It sits between a quadcopter's 12 g tilting camera and the right side plate, must hold the angle against vibration, and must let it be set by hand from 0 to 35° up and no further. Measured from the tilt axis and the craft's midplane, the camera's flank is at 10.0 mm and the side plate runs from 10.3 to 14.5 mm, with a window whose corners (aft, up) are 15.4, 5.6; 10.5, 5.6; 9.2, 4.9; -3.6, 4.9; -8.8, -5.9 and 8.4, -5.9, and a seat 0.7 mm deep and 0.7 mm wider round its inner edge. Two M2 screws with heads 3.5 mm across and 1.2 mm high enter the camera on the axis and, when it is level, 5.5 mm aft. Yearly need: 500, for -10 to 40 °C.

Friction has to hold the camera and vibration has to be damped, which points to rubber. I compression mould it in silicone, which stays soft at -10 °C.

A flange fills the seat and reaches inwards to 9.8 mm, so the side plate presses it 0.2 mm onto the camera's flank. The body is 0.15 mm larger than the window all round and can't rattle.

The first screw turns in a 2.1 mm hole. The second runs in a 2.1 mm wide arc of 5.5 mm radius and 35°, and the arc's ends mark level and full tilt. They are too soft to stop it there: a push of 5 N beyond the friction, 15 mm from the axis, puts 5 x 15 / 5.5 = 14 N on the arcs, 7 N on this one if its twin on the left takes half, and silicone of about 2.5 MPa gives way by some 0.5 mm under a 2 mm screw, which is 5° too far. So a 0.5 mm stainless steel plate, 0.1 mm smaller than the window all round, lies on the pad under the heads, and the side plate takes the stop. I ask the side plate's designer for it. It has the same hole, and an arc of the same width and radius. It can turn 0.6° in the window, and the play of the two screws, 0.05 mm each, adds 0.1 / 5.5 rad or 1.0°, so its arc ends 1.6° before the pad's at either end and the camera stops at 0 and 35°. One such plate is enough, as steel easily bears the whole 14 N.

The heads press the steel plate onto the pad's flat face, 12.1 mm from the midplane, which adds to the grip. The window shuts the silicone in, so it hardly gives there. At this height 5 mm screws reach 5 - (12.1 + 0.5 - 10.0) = 2.4 mm into the camera, and their heads end at 12.1 + 0.5 + 1.2 = 13.8 mm, inside the side plate's outer face. The face has no rim, which would keep the steel off the side plate.

The model, in FreeCAD:

```python
"""Right camera pad, in the craft's frame: x = 0 is the midplane and this pad lies at negative x, y points aft and z up. The tilt axis is at y -71, z 20.3."""

import math

import FreeCAD as App
import Part
from FreeCAD import Vector

M2 = 2
CHEEK_IN = 10.3
UPPER_WINDOW = [(-55.6, 25.9, 0.9), (-60.5, 25.9, 1), (-61.8, 25.2, 1), (-74.6, 25.2, 0.9), (-79.8, 14.4, 0.9), (-62.6, 14.4, 0.9)]
PAD_LIP, PAD_RECESS, PAD_FACE = 0.7, 0.7, 12.1  # the camera pad's flange, its seat and its outer face, on which the steel stop plate lies
PAD_GRIP = 0.15
PAD_PRESS = 0.2
CAMERA_PIVOT = (-71, 20.3)
CAMERA_MOST = 35
CAMERA_W = 20
PAD_INSIDE = CAMERA_W / 2 - PAD_PRESS
CAMERA_SCREW_PITCH = 5.5


def rounded(corners, x):
    """The face inside y, z, radius corners, at x."""
    points = [Vector(x, c[0], c[1]) for c in corners]
    arcs = []
    for i, corner in enumerate(points):
        radius = corners[i][2]
        back = (points[i - 1] - corner).normalize()
        ahead = (points[(i + 1) % len(points)] - corner).normalize()
        half = back.getAngle(ahead) / 2
        reach = radius / math.tan(half)
        middle = (back + ahead).normalize() * (radius / math.sin(half) - radius)
        arcs.append((corner + back * reach, corner + middle, corner + ahead * reach))
    edges = []
    for i, arc in enumerate(arcs):
        edges.append(Part.LineSegment(arcs[i - 1][2], arc[0]).toShape())
        edges.append(Part.Arc(*arc).toShape())
    return Part.Face(Part.Wire(edges))


def arc_slot(x, radius, travel, width):
    """The face of a slot around the camera's pivot, from level down by the travel in degrees."""
    def at(along, across, angle):
        a = math.radians(angle)
        return Vector(
            x,
            CAMERA_PIVOT[0] + along * math.cos(a) - across * math.sin(a),
            CAMERA_PIVOT[1] + along * math.sin(a) + across * math.cos(a),
        )

    inner, outer = radius - width / 2, radius + width / 2
    return Part.Face(Part.Wire([
        Part.Arc(at(outer, 0, 0), at(outer, 0, -travel / 2), at(outer, 0, -travel)).toShape(),
        Part.Arc(at(outer, 0, -travel), at(radius, -width / 2, -travel), at(inner, 0, -travel)).toShape(),
        Part.Arc(at(inner, 0, -travel), at(inner, 0, -travel / 2), at(inner, 0, 0)).toShape(),
        Part.Arc(at(inner, 0, 0), at(radius, width / 2, 0), at(outer, 0, 0)).toShape(),
    ]))


def make_left_camera_pad():
    window = rounded(UPPER_WINDOW, PAD_INSIDE)
    through = Vector(PAD_FACE - PAD_INSIDE, 0, 0)
    flange = window.makeOffset2D(PAD_LIP).extrude(Vector(CHEEK_IN + PAD_RECESS - PAD_INSIDE, 0, 0))
    grip = window.makeOffset2D(PAD_GRIP).extrude(through)
    pad = flange.fuse(grip).removeSplitter()
    pivot = Part.makeCylinder(M2 / 2 + 0.05, PAD_FACE - PAD_INSIDE, Vector(PAD_INSIDE, *CAMERA_PIVOT), Vector(1, 0, 0))
    # the shorter arc in the steel plate stops the tilt
    slot = arc_slot(PAD_INSIDE, CAMERA_SCREW_PITCH, CAMERA_MOST, M2 + 0.1).extrude(through)
    return pad.cut([pivot, slot])


pad = make_left_camera_pad().mirror(Vector(0, 0, 0), Vector(1, 0, 0))

result = pad
Part.show(result)
```
